We need the moving front of a round robot vacuum: it meets furniture first and passes the push on to two switches. The robot weighs 3.0 kg and drives at 0.3 m/s.

Take the floor under the body's centre as datum, nose toward −y. From z 42 the body's skirt has radius 156.7 up to a ledge at z 74, on which your part rests; at each side, from y −22 to −7, the ledge reaches out to radius 157.9, to carry your part as it moves sideways. Below z 42 only pieces of a frame stand at the skirt's radius, none within 3° of a screw. A deck plate of radius 151.2 lies above, z 75 to 77. The fixed rear wall starts at y 10. Your part must move 3.5 mm back and 2 mm to each side.

A retaining ring meets it from below at z 21.5, with screws at radius 160.2, at 8°, 52° and 89° to each side of the nose. Leaf springs press outward at ±15°, z 51.5, radius 161. Infrared sensors look out at the nose and 51° to the right, z 62, through a 0.8 mm dark film, 16 mm high from z 56, which must lie flush. Yearly need: 50,000.

A collision brings ½ × 3.0 × 0.3² = 0.135 J, again and again, so the part is moulded in PC-ABS with a 2.5 mm wall.

It is a half ring of radius 164.3 at the foot, leaning in by 1.6°, which also frees it from the mould. At the top a lip 2.8 mm thick turns in to radius 155.2. It rests on the ledge and keeps 4 mm from the deck plate, enough for the 3.5 mm travel. The ends stop at y 6, so they too clear the rear wall at full travel.

The six screws enter 5.2 mm bosses, 8 mm high, inside the wall's foot. The film lies flush in a seat that leans with the wall, from radius 162.5 at z 56 to 162.1 at z 72, which still leaves 1.7 mm of wall behind it. In an upright seat of radius 162.2 the film would lie 0.3 mm deep at its lower edge and stand 0.1 mm proud at its upper one. The film's designer is asked to cut it to an arc of 5.8 m radius, so that it follows the seat. Two openings of 14 × 8 mm let the sensors through.

One slide from the front forms seat and openings; a comb from inside forms the tops of the bosses.

The model, in build123d:

```python
"""Bumper."""

from math import radians, tan
from build123d import *

SIDES = (1, -1)  # left, right
SKIN = 2.5
DRAFT = 0.6
PILOT = {2.9: 2.3, 2.5: 2.0, 2.2: 1.75, 1.7: 1.35}  # holes for thread-forming screws
TOP_Z = 77
BUMPER_R = 164.3
BUMPER_Z = 21.5
BUMPER_END = 6
LIP_Z = 74.2
BUMPER_LEAN = 1.6
BAND_T = 0.8  # thickness of the film
BAND_Z = 56
BAND_TOP = 72
BAND_END = -24
STRIP_SCREW_R = 160.2
STRIP_ANGLES = (8, 52, 89)
STRIP_BOSS_D = 5.2
STRIP_BOSS_TOP = 29.5
WALL_SENSOR_AT = (145.5, -51)
SENSOR_Z = 59


def rect(x0, x1, y0, y1, r=0):
    with BuildSketch() as sketch:
        with Locations(((x0 + x1) / 2, (y0 + y1) / 2)):
            if r:
                RectangleRounded(abs(x1 - x0), abs(y1 - y0), r)
            else:
                Rectangle(abs(x1 - x0), abs(y1 - y0))
    return sketch.sketch


def patch(size, at=(0, 0), r=0, grow=0):
    """A rectangle by its size and its middle."""
    return grown((at[0] - size[0] / 2, at[0] + size[0] / 2, at[1] - size[1] / 2, at[1] + size[1] / 2), grow, r)


def grown(box, by, r=0):
    return rect(box[0] - by, box[1] + by, box[2] - by, box[3] + by, r)


def discs(d, *places):
    with BuildSketch() as sketch:
        with Locations(*(tuple(p) for p in places or [(0, 0)])):
            Circle(d / 2)
    return sketch.sketch


def polygon(points, r=0):
    area = sum(a[0] * b[1] - b[0] * a[1] for a, b in zip(points, [*points[1:], points[0]]))
    with BuildSketch() as sketch:
        Polygon(*(points if area > 0 else points[::-1]), align=None)
        if r:
            fillet(sketch.vertices(), r)
    return sketch.sketch


def rim(r, angle, z=0):
    """A place at radius r, an angle to the left of the nose; its -y looks outward."""
    return Rot(0, 0, angle) * Pos(0, -r, z)


def flat(place):
    return tuple(place.position)[:2]


ALONG = Plane.XZ
RADIAL = Plane.XZ
STRIP_SCREWS = [flat(rim(STRIP_SCREW_R, s * a)) for a in STRIP_ANGLES for s in SIDES]


def drafted(sketch, z0, z1, angle=DRAFT, on=Plane.XY):
    """The sketch at height z0, extruded to z1 and narrowing by the draft angle on its way."""
    solids = []
    for face in [f for s in (sketch if isinstance(sketch, list) else [sketch]) for f in s.faces()]:
        solid = Solid.extrude(Pos(0, 0, z0) * face, (0, 0, z1 - z0))
        if angle:
            walls = [f for f in solid.faces() if abs(f.normal_at().Z) < 0.5]
            solid = solid.draft(walls, Plane((0, 0, z0), z_dir=(0, 0, z1 - z0)), angle)
        solids.append(on.location * solid)
    return solids


def boss(sketch, z0, z1, angle=DRAFT, on=Plane.XY):
    add(drafted(sketch, z0, z1, angle, on))


def pocket(sketch, z0, z1, angle=DRAFT, on=Plane.XY):
    add(drafted(sketch, z0, z1, angle, on), mode=Mode.SUBTRACT)


def pierce(sketch, z0, z1, on=Plane.XY):
    pocket(sketch, z0, z1, 0, on)


def turned(points):
    """A solid of revolution from its (r, z) section."""
    return Solid.revolve((RADIAL * polygon(points)).face(), 360, Axis.Z)


def bumper_r(z):
    return BUMPER_R - (z - BUMPER_Z) * tan(radians(BUMPER_LEAN))


def bumper_span():
    return drafted(rect(-200, 200, -200, BUMPER_END), BUMPER_Z, 80)[0]


def band_cuts():
    """The seat of the window band, and the openings behind it for the dock receiver and the wall sensor."""
    behind = drafted(discs(2 * (BUMPER_R - BAND_T)), BUMPER_Z, TOP_Z, BUMPER_LEAN)[0]  # leans with the wall, so that the film lies flush
    seat = [drafted(rect(-200, 200, -200, BAND_END), BAND_Z, BAND_TOP, 0)[0] - behind]
    wall_x = rim(bumper_r(SENSOR_Z + 3) - BAND_T, WALL_SENSOR_AT[1]).position.X
    return seat + [solid for x, y in ((0, -155), (wall_x, -88)) for solid in drafted(patch((14, 8), (x, SENSOR_Z + 3), 2), -y, 200, 0, ALONG)]


with BuildPart() as bumper:
    inner = lambda z: bumper_r(z) - SKIN
    add(turned([(inner(BUMPER_Z), BUMPER_Z), (BUMPER_R, BUMPER_Z), (bumper_r(LIP_Z), LIP_Z), (160, TOP_Z), (155.2, TOP_Z), (155.2, LIP_Z), (inner(LIP_Z), LIP_Z)]))
    add(bumper_span(), mode=Mode.INTERSECT)
    pocket(polygon([(s * (inner(z) + 0.02), z) for s in SIDES for z in (BUMPER_Z - 1, LIP_Z)[::s]]), 0, -BUMPER_END, -DRAFT, ALONG)  # the ends open toward the rear
    boss(discs(STRIP_BOSS_D, *STRIP_SCREWS), STRIP_BOSS_TOP, BUMPER_Z)
    pierce(discs(PILOT[2.5], *STRIP_SCREWS), BUMPER_Z, STRIP_BOSS_TOP - 1.2)
    add(band_cuts(), mode=Mode.SUBTRACT)

result = bumper.part
```
